Please design the wall that closes a warehouse truck's battery bay on the mast side. Heights are above the floor. It stands upright between two side plates 784 mm apart, on a bay floor whose top is at 143, and must be joined to all three. The side plates' upper edge is at 782 here. From 143 to 712 they are cut away here for the battery to pass, so the wall meets them only above that.

A plastic lid closes down on the wall at 790. The lid is 778 wide with corner radii of 55, so it bears only on the middle 668.

The wall's mast-side face is fixed. The battery (210 kg, 550 tall) slides past sideways with its near face 7.5 behind that, and wants at least 2 of clearance. In a hard stop it leans on the wall with 560 N. A keeper strip goes on the battery side at 706. Indoors, dry; 100 a year.

The gap sets the thickness: 7.5 less 2 of clearance leaves 5.5, so I take 4.76 mm plate, which leaves 2.7 for the battery. S355 suits the welded frame around it.

Strength isn't critical. Treated as a beam held only at the side plates, the wall sees 560 x 784 / 8 = 55 N m. They hold it only from 712 to 778, so I count that strip alone. Its section of 66 x 4.76² / 6 = 249 mm³ then carries 220 MPa, against a yield of 355. The plate below it and the keeper strip lower that further.

It is one flat laser-cut blank, 784 wide, from 143 up to 790. The top edge is straight over the middle 668, where the lid bears. Beyond that it slopes down by 12 to 778 at each end, so that the ends stay below the side plates' edge at 782. There are no holes or bends; the keeper strip, the bottom edge and the two ends above 712 are welded.

CAD program (FreeCAD, mm):

```python
"""Bay wall, drawn lying flat: y is the height above the warehouse floor, and z runs from the mast-side face toward the battery."""

import FreeCAD as App
import Part
from FreeCAD import Vector

T5 = 4.76
T8 = 7.94
HALF = 400
INSIDE = HALF - T8
BAY_Z = (143, 712)
BAY_WALL_TOP = 790


def mirrored(half):
    """A half outline on the +u side, completed on the other."""
    return half + [(-p[0], *p[1:]) for p in half[::-1] if p[0]]


points = [Vector(u, v, 0) for u, v in mirrored([(INSIDE, BAY_Z[0]), (INSIDE, BAY_WALL_TOP - 12), (INSIDE - 58, BAY_WALL_TOP)])]
part = Part.Face(Part.makePolygon(points + points[:1])).extrude(Vector(0, 0, T5))

result = part
Part.show(result)
```
